- Keeps the ball of a prosthetic ankle in its cup and limits how far the ankle tips sideways.
- Datum: ball centre; x to the toe, z up.
- Ball 28 mm, greased; its stem is 18.95 mm across and points up.
- Stem movement: free fore and aft to at least 23°; sideways it must be stopped between 9 and 10°.
- Frame below: flat top at z = 3, 68 × 44 mm, with M4 threads at (±23, ±15).
- A 32 mm bore, open at the top, centres the cap over the cup; the cup's rim is at z = 0.
- The connector on the stem begins at z = 26.
- Lift on the ball at heel strike: about 0.3 kN. At other times the ball is pressed into the cup.
- Needed yearly: 10. It comes off whenever the pads below are changed.

The stem must swing far one way and little the other, so the cap can hold the ball only at its two sides. A plate of 54 × 39 × 3 mm carries a 34 mm collar that rises to z = 11 and is cut away fore and aft.

The width between its lips sets the stop. At 9.3° the stem's flank reaches 9.475 / cos 9.3° + 11 × tan 9.3° = 11.4 mm at the collar's top, so the mouth is 22.8 mm wide. The lips then reach 2.6 mm over the ball, which holds it against the lift. Lengthwise the mouth is 28 mm, enough for 28° of lean.

A spigot of 31.94 mm centres the cap and stops 0.2 mm above the cup, so the screws clamp plate on frame. Ball seat, spigot and mouth are milled in one set-up. The 7075 is hard-anodised because ball and stem rub on it.

The model, in FreeCAD:

```python
"""Socket cap."""

import math
import FreeCAD as App
import Part
from FreeCAD import Vector

ROLL = 9.3
CLEAR = {4: 4.5, 5: 5.5, 6: 6.4, 8: 8.4}
LEAD_IN = 0.4
FRAME_TOP = 3
BALL_D, BALL_PLAY = 28, 0.1  # the plays hold room for the hard coats
STEM_D = 19
STEM_PLAY = 0.05
SOCKET_D = 32
SOCKET_PLAY = 0.06
CAP_L, CAP_W, CAP_T, CAP_CORNER, CAP_GAP = 54, 39, 3, 4, 0.2
COLLAR_D, COLLAR_TOP, COLLAR_TAPER = 34, 11, 30
CAP_MOUTH_W = round((STEM_D - STEM_PLAY) / math.cos(math.radians(ROLL)) + 2 * COLLAR_TOP * math.tan(math.radians(ROLL)), 1)
CAP_MOUTH_L = 28  # lets the stem lean 28 degrees; at least 23 are needed
CAP_SCREWS = [(x, y) for x in (-23, 23) for y in (-15, 15)]

plate = Part.makeBox(CAP_L, CAP_W, CAP_T, Vector(-CAP_L / 2, -CAP_W / 2, FRAME_TOP))
plate = plate.makeFillet(CAP_CORNER, [e for e in plate.Edges if e.BoundBox.ZLength > CAP_T / 2])
for x, y in CAP_SCREWS:
    plate = plate.cut(Part.makeCylinder(CLEAR[4] / 2, CAP_T, Vector(x, y, FRAME_TOP)))

spigot = Part.makeCylinder((SOCKET_D - SOCKET_PLAY) / 2, FRAME_TOP - CAP_GAP, Vector(0, 0, CAP_GAP))
spigot = spigot.makeChamfer(LEAD_IN, [e for e in spigot.Edges if e.BoundBox.ZMax < CAP_GAP + 0.01])

collar_h = COLLAR_TOP - FRAME_TOP - CAP_T
collar = Part.makeCone(
    COLLAR_D / 2,
    COLLAR_D / 2 - collar_h * math.tan(math.radians(COLLAR_TAPER)),
    collar_h,
    Vector(0, 0, FRAME_TOP + CAP_T),
)
cap = plate.fuse(spigot).fuse(collar).removeSplitter()

# the way of the stem between the lips
cap = cap.cut(Part.makeBox(CAP_L, CAP_MOUTH_W, COLLAR_TOP, Vector(-CAP_L / 2, -CAP_MOUTH_W / 2, FRAME_TOP + CAP_T)))

r = CAP_MOUTH_W / 2
c = CAP_MOUTH_L / 2 - r
mouth = Part.Wire([
    Part.LineSegment(Vector(-c, -r, 0), Vector(c, -r, 0)).toShape(),
    Part.Arc(Vector(c, -r, 0), Vector(c + r, 0, 0), Vector(c, r, 0)).toShape(),
    Part.LineSegment(Vector(c, r, 0), Vector(-c, r, 0)).toShape(),
    Part.Arc(Vector(-c, r, 0), Vector(-c - r, 0, 0), Vector(-c, -r, 0)).toShape(),
])
cap = cap.cut(Part.Face(mouth).extrude(Vector(0, 0, COLLAR_TOP)))
cap = cap.cut(Part.makeSphere((BALL_D + BALL_PLAY) / 2))

result = cap.removeSplitter()
Part.show(result)
```
